A tracked post driver carries its mast beside the left track and needs a counterweight on the right. One per machine, 120 a year.

It must give at least 3 kN m about the left track's middle line, which lies 850 mm left of the machine's centre. It stands on a flat steel ledge 6 mm thick, whose top is 466 mm above the ground. The ledge has two 17.5 mm holes, 885 mm right of centre and 200 mm either side of mid-length. They can be reached from below only until the right track is fitted, whose top runs 30 mm under the ledge.

Room on the ledge runs from 740 to 1,030 mm right of centre and 350 mm either way from mid-length, up to 700 mm above the ground. The machine shakes while it drives posts, and it stands out in the rain.

Centred over its bolts, the weight acts 850 + 885 = 1,735 mm from the left track's line. So 3 kN m needs at least 176 kg. A slab of 280 x 600 x 150 mm weighs about 197 kg and gives 3.35 kN m.

Plain S235 plate is heavy, cheap and strong enough, and flame cutting handles 150 mm. A casting would need a pattern and save nothing on so simple a block.

The slab lies flat, which keeps its weight low: its top is 616 mm above the ground. The corners are rounded to 30 mm.

Two M16 threads, 32 mm deep, are tapped from below, 400 mm apart. The bolts come up through the ledge, so the top has no bolt holes to hold water. They go in with thread-locker before the track is fitted, as nobody can tighten them afterwards. Paint covers the slab except for the threads.

A third M16 thread, also 32 mm deep, is tapped in the middle of the top for an eye bolt, which carries 700 kg. Without it the slab would have nothing to lift it by, and 197 kg is far too much to set on the ledge by hand. The slab must be lowered on before the mast's cross slide is fitted, whose beam lies straight above that thread, 955 mm above the ground, and would keep a crane from lifting plumb. A short screw with a sealing washer then keeps the water out.

The model, in OpenSCAD:

```openscad
// Ballast, about its middle: x to the machine's right, y along it, z up. The underside, at z = -75, stands on the ledge.

$fn = 96;
eps = 0.01;

BALLAST = [280, 600, 150];
BALLAST_BOLTS = [[0, -200], [0, 200]];
corner_r = 30;

// A hole that starts at the origin and runs down z.
module bore(d, depth) {
    translate([0, 0, -depth])
        cylinder(d = d, h = depth + eps);
}

// A blind thread, with its tap drill three pitches deeper.
module tapped(d, depth, pitch) {
    bore(d, depth);
    bore(d - pitch, depth + 3 * pitch);
}

module slab() {
    difference() {
        linear_extrude(height = BALLAST[2], center = true)
            offset(r = corner_r)
                square([BALLAST[0] - 2 * corner_r, BALLAST[1] - 2 * corner_r], center = true);

        for (p = BALLAST_BOLTS)
            translate([p[0], p[1], -BALLAST[2] / 2])
                rotate([180, 0, 0])
                    tapped(16, 32, pitch = 2);

        // for the eye bolt that lifts the slab
        translate([0, 0, BALLAST[2] / 2])
            tapped(16, 32, pitch = 2);
    }
}

slab();
```
